A crossbeam made of two channels, back to back with their webs 140 mm apart, has to carry a track that hangs under its middle. This part sits between the webs, flush with the beam's underside, and takes the track's bolts from below. The track ends in a hanger plate 25 mm thick and 640 mm long across the line, and its own channels cover the middle 380 mm, so bolts can be reached only outside that. Track and carriage pull down with up to 7 kN, and the carriage can push along the line with 6 kN, 135 mm below the joint. Twenty are needed a year.

The pad has to give the bolts a thread and pass their pull into both webs. A 640 mm length of 140 x 25 flat bar in S235 does both. It fills the gap between the webs, spaces them while the beam is welded, and is then welded to each.

Four M16 threads stand 285 either side of the middle, 95 clear of the track's channels, so a socket reaches every head. Across the beam they are 70 apart, which leaves 35 from each hole's centre to the web.

The thread runs through the full 25 mm, more than one and a half diameters. The hanging weight is 7 / 4 = 1.75 kN a bolt. If this joint alone took the carriage's push, two bolts would see 6 x 135 / 70 / 2 = 5.8 kN more, which is still little for M16.

The part in build123d (millimetres):

```python
"""Hanger pad."""

from build123d import *

X, Y, Z = Vector(1, 0, 0), Vector(0, 1, 0), Vector(0, 0, 1)
HEAVY = 25
MEDIUM = 15
CHEEK_GAP = 110
WEB_Y = CHEEK_GAP / 2 + MEDIUM
CAP_ROWS = 35
HANGER, HANGER_BOLTS = (640, 200), [(s * 285, g * CAP_ROWS) for s in (-1, 1) for g in (-1, 1)]


def at(x=0, y=0, z=0, up=Z, along=None):
    """A place whose z points up and whose x points along."""
    return Plane((x, y, z), x_dir=along if along is not None else Y if abs(up.X) > 0.99 else X, z_dir=up).location


def drill(d, *spots, up=Z, depth=None):
    with Locations(*[at(*spot, up=up) for spot in spots]):
        Hole(d / 2, depth)


with BuildPart() as pad:
    Box(HANGER[0], 2 * WEB_Y, HEAVY)
    drill(16, *HANGER_BOLTS)

result = pad.part
```
